- Joins a stirrer motor to the bearing housing on a bioreactor's lid. Users lift the motor off by hand before steaming and put it back.
- Datum: the housing's shoulder, 30 mm across, on which the neck rests.
- Housing: a spigot 23.94 mm across and 23 mm high, with a groove from 7.5 to 12.5 mm for the tip of an M4 hand screw. Six keyways, 3 mm wide, run from 19 mm to the top, at 23° and every 60° from there. A 2.5 x 6 mm pin is to take the torque in one of them.
- Motor flange: its face lies at 58 mm. Below it hangs a 19.95 mm spigot, 8 mm long, with a groove at 54 mm for an M2.5 set screw.
- A 15 mm coupling spins inside.
- The motor unit weighs 4.5 N; peak torque is 0.2 N m.
- Splashes of water and ethanol. 300 a year.

Motor and shaft must line up each time the motor is put back, so the neck is a tube turned from 304 bar with a close bore at each end. It needs no coating against splashes.

The lower bore is 24 mm, for 0.06 mm of play on the housing, with a chamfer to find the spigot. It is 23.5 mm deep, so the rim lands on the shoulder before the spigot touches the step inside. Above, a 20 mm bore takes the motor flange and clears the coupling by 2.5 mm.

The lower part is 32 mm across. Its 4 mm wall gives the hand screw, 10 mm up, more than five turns of thread. The pin's hole is at 21 mm, opposite the screw. Nearly 4 mm of the pin sit in the wall and about 2 mm reach into the keyway, where it bears 0.2 / 0.011 = 18 N.

Higher up, only the M2.5 screw needs thread, so a cone leads to 25 mm outside and a 2.5 mm wall.

The model, in build123d:

```python
"""Motor neck."""

from build123d import *

LID_D = 160
BEARING_W = 6
BEARING_Z = (15, 41)
TOP_SEAL_W, TOP_SEAL_Z = 5, BEARING_Z[1] + BEARING_W + 1  # shuts the housing against steam while the motor is off
HOUSING_H = 34
SEAT_D = 24
SEAT_TOP = 57
LOCK_Z = 44
KEYWAY_Z = TOP_SEAL_Z + TOP_SEAL_W
BELL_D, BELL_H, NECK_D, NECK_L, NECK_BORE_D = 32, 23, 25, 58, 20
NECK = [(BELL_D, 0, 0.6), (BELL_D, BELL_H), (NECK_D, BELL_H + 5), (NECK_D, NECK_L)]
NECK_BORE = [(SEAT_D, 0, 0.5), (SEAT_D, SEAT_TOP - HOUSING_H + 0.5), (NECK_BORE_D, SEAT_TOP - HOUSING_H + 0.5), (NECK_BORE_D, NECK_L)]
THUMB_ANGLE, NECK_SCREW_ANGLE, NECK_SCREW_Z = 203, 270, -4
PIN_D = 2.5
PIN_ANGLE = THUMB_ANGLE - 180
PIN_Z = (KEYWAY_Z + SEAT_TOP) / 2
THUMB_THREAD, NECK_SCREW = (4, 0.7, 0, 12), (2.5, 0.45)
UP = (Align.CENTER, Align.CENTER, Align.MIN)
CUT = Mode.SUBTRACT


def radial(r, angle, z):
    """A place at radius r whose z axis points outward."""
    return Rot(0, 0, angle) * Pos(r, 0, z) * Rot(0, 90, 0)


def contour(points):
    """The (radius, z) corners of a turned outline, with its chamfers."""
    ends = [(points[0][0] + 1, points[0][1]), *points, (points[-1][0] + 1, points[-1][1])]
    out = []
    for before, (d, z, *edge), after in zip(ends, ends[1:], ends[2:]):
        for other in (before, after) if edge else [None]:
            if other is None:
                out.append((d / 2, z))
            elif other[1] == z:
                out.append((d / 2 + edge[0] * (-1 if other not in points or other[0] < d else 1), z))
            else:
                out.append((d / 2, z + edge[0] * (1 if other[1] > z else -1)))
    return out


def bore_contour(points):
    """The same for a bore, whose chamfers open outward."""
    return [(-r, z) for r, z in contour([(-d, *rest) for d, *rest in points])]


def section(outline, bore=None, grooves=()):
    """Half the section of a turned piece, in the XZ plane."""
    outside = contour(outline)
    inside = bore_contour(bore) if bore else [(0, outside[0][1]), (0, outside[-1][1])]
    with BuildSketch(Plane.XZ) as half:
        Polygon(*outside, *inside[::-1], align=None)
        for d, z0, z1 in grooves:
            with Locations((d / 2, z0)):
                Rectangle(LID_D, z1 - z0, align=Align.MIN, mode=CUT)
    return half.sketch


with BuildPart() as neck:
    revolve(section(NECK, NECK_BORE), Axis.Z)
    with Locations(radial(0, THUMB_ANGLE, LOCK_Z - HOUSING_H)):
        Cylinder(THUMB_THREAD[0] / 2, BELL_D, align=UP, mode=CUT)
    with Locations(radial(0, NECK_SCREW_ANGLE, NECK_L + NECK_SCREW_Z)):
        Cylinder(NECK_SCREW[0] / 2, NECK_D, align=UP, mode=CUT)
    with Locations(radial(0, PIN_ANGLE, PIN_Z - HOUSING_H)):
        Cylinder(PIN_D / 2, BELL_D, align=UP, mode=CUT)

result = neck.part
```
